- Closes the underside of a spray drone's hub against spray and dust. It bears only its own weight, wind and vibration.
- Datum: the hub's centre at arm-axis level. Six arms of 41.3 tube leave at 60° steps. The cover above has a six-sided outline, 247 from centre to flat, with its front and rear points cut off by arcs of 437 radius that reach y ±235. Its rim is at z +24.2, and the two outlines must match there.
- Four pillars, M4, end at z −94.4 on a 170 radius at 30, 150, 210 and 330°.
- Tank straps lie below, at z −106.
- Openings for grommets: 44 at (0, −194); 34 at (−24, −116) and (20, −135); 20 in the +x side at y 50, z −7.
- It must come off downward with the arms in place.
- 60 a year.

A large, light shell that bears almost nothing, at 60 a year, suits vacuum-formed ABS: one cheap mould and no inserts. The wall is drawn 2.6 thick and is painted outside. Forming stretches the sheet to about 1.9 times its area, so it must start at 5 mm to leave 2.6 on average; a 2.6 sheet would leave only 1.4.

The floor lies on the pillars' ends, so its underside is at −97, which leaves 9 mm above the straps. The rim reaches +23, 1.2 mm short of the cover, so the two never press on each other.

The walls lean in by 3° toward the floor, and a small step in them narrows the same way, so the shell leaves its mould freely. Edges are rounded by 6 or more, which keeps the sheet from thinning to nothing at the corners.

Each arm passes a 46 mm notch that is open at the rim. That gives 2.4 mm round the tube and lets the pan drop straight down past the arms. It must drop 118 mm to clear the pillars, though, and the straps stop it after 9, so in the finished drone the straps, the left braces, the spray manifold and the tanks come out first, and the hoses and leads are drawn out of its floor and its +x side. The gaps round the tubes and the 1.2 mm seam are not sealed, and the floor's grommets are wider than the leads and hoses in them, so fine spray and dust still get in; the electronics lie above the arms, on a plate with its own seal against the cover. To close the pan, each tube needs a split sponge collar, 70 across, against the outside of the wall, the seam a strip of tape, and the floor's grommets split sponge plugs round the leads and hoses. The notches are routed and the holes drilled after forming, so the mould stays plain.

The model, in build123d:

```python
"""Hub pan. The origin lies 615 below the hub's centre, so the arms' axes are at z 615."""

from collections import namedtuple
from functools import cache
from math import cos, radians, sin, tan
from build123d import *

CLEAR = {2: 2.4, 3: 3.4, 4: 4.5, 5: 5.5, 6: 6.6}
ARM_Z = 615
SIDE_R, CORNER_R = 1000, 780
ARMS = [(angle, CORNER_R if angle % 180 else SIDE_R) for angle in range(0, 360, 60)]
HUB_A, NOSE_R, NOSE_CUT = 247, 437, 12  # half across the flats; arcs that cut off the front and rear points
PAN_Z = 518
STEP_Z = 564
SEAM_Z = 638
STEP_IN = 4
PAN_WALL = 2.6
SHELL_R = 6
DRAFT = 3  # the covers' upright walls lean in
NOTCH_W = 46
PILLAR_ANGLES = (30, 150, 210, 330)
PAN_PILLAR_R = 170
RISER, RISER_D = (0, -194), 44  # where the leads rise from the pump bay; the battery's plug passes it
SPRAY_BUNDLE = (-24, -116)
FUEL_BUNDLE = (20, -135)
BUNDLE_HOLE = 34
BOX_LEAD_Y = 50
BOX_LEAD_Z = 608
PLUG_HOLE = 20
X = Vector(1, 0, 0)
Z = Vector(0, 0, 1)
CUT = Mode.SUBTRACT
Bore = namedtuple("Bore", "at along d depth tap tap_depth ream countersink pitch", defaults=(0, 0, 0, 0, 0))


def polar(r, angle, *z):
    return (r * cos(radians(angle)), r * sin(radians(angle)), *z)


def at(origin, z=Z, x=None):
    return Plane(origin, x_dir=x, z_dir=z).location


def discs(d, *centres, mode=Mode.ADD):
    with Locations(*centres):
        Circle(d / 2, mode=mode)


def drill(holes):
    """Cuts each hole with its drill's point; a thread is drawn at its major diameter."""
    for hole in holes:
        r, point = (hole.ream or hole.d) / 2, hole.d / 2 / tan(radians(59))
        wall = [(hole.tap / 2, -0.01), (hole.tap / 2, hole.tap_depth), (r, hole.tap_depth)] if hole.tap else [(r, -0.01)]
        if hole.countersink:
            wall = [(hole.countersink / 2, -0.01), (r, hole.countersink / 2 - r)]
        half = Face(Wire.make_polygon([(x, 0, z) for x, z in ((0, -0.01), *wall, (r, hole.depth), (0, hole.depth + point))]))
        add(at(hole.at, hole.along) * Solid.revolve(half, 360, Axis.Z), mode=CUT)


@cache
def hub_outline(apothem, corner):
    """A hexagon with a flat to each arm, its front and rear points cut off by arcs."""
    with BuildSketch() as plan:
        RegularPolygon(apothem, 6, major_radius=False, rotation=30)
        for side in (1, -1):
            discs(2 * (NOSE_R + apothem - HUB_A), (0, side * (NOSE_R - HUB_A + NOSE_CUT)), mode=Mode.INTERSECT)
        fillet(plan.vertices(), corner)
    return plan.sketch


PAN_PILLARS = [polar(PAN_PILLAR_R, angle) for angle in PILLAR_ANGLES]


def shell_body(rows, inset):
    """A solid lofted through the hub's outline; rows are (apothem, z) from the open rim to the closed face."""
    up = 1 if rows[-1][1] > rows[0][1] else -1
    points = [Vector(*row) for row in rows] + [Vector(0, rows[-1][1])]
    normals = [Z.cross(b - a).normalized() * up for a, b in zip(points, points[1:])]
    moved = [points[0] + X * (inset / normals[0].X)]
    moved += [p + (m + n) * (inset / (1 + m.dot(n))) for p, m, n in zip(points[1:], normals, normals[1:])]
    with BuildPart() as body:
        loft([Plane.XY.offset(p.Y) * hub_outline(p.X, 2 * SHELL_R - inset) for p in moved], ruled=True)
        for p, m, n in zip(moved[1:], normals, normals[1:]):
            bulges = m.cross(n).Z * up > 0
            fillet(body.edges().filter_by(lambda e: abs(e.center().Z - p.Y) < 1e-3 and e.bounding_box().size.Z < 1e-3), SHELL_R + (-inset if bulges else inset))
    return body.part


def leaning(z):
    return HUB_A - abs(z - SEAM_Z) * tan(radians(DRAFT))


PAN_ROWS = [(HUB_A, SEAM_Z), (leaning(STEP_Z), STEP_Z), (leaning(STEP_Z) - STEP_IN, STEP_Z - 2 * STEP_IN), (leaning(PAN_Z) - STEP_IN, PAN_Z)]
PAN_HOLES = [Bore((*p, PAN_Z), Z, CLEAR[4], 5) for p in PAN_PILLARS] + [Bore((HUB_A, BOX_LEAD_Y, BOX_LEAD_Z), -X, PLUG_HOLE, 8)]
PAN_HOLES += [Bore((*p, PAN_Z), Z, d, 5) for p, d in ((RISER, RISER_D), (SPRAY_BUNDLE, BUNDLE_HOLE), (FUEL_BUNDLE, BUNDLE_HOLE))]

with BuildPart() as pan:
    add(shell_body(PAN_ROWS, 0))
    add(shell_body(PAN_ROWS, PAN_WALL), mode=CUT)
    with Locations((0, 0, ARM_Z + NOTCH_W / 2)), PolarLocations(HUB_A, len(ARMS)):
        Box(30, NOTCH_W, 2 * NOTCH_W, mode=CUT)
    drill(PAN_HOLES)

result = pan.part
```
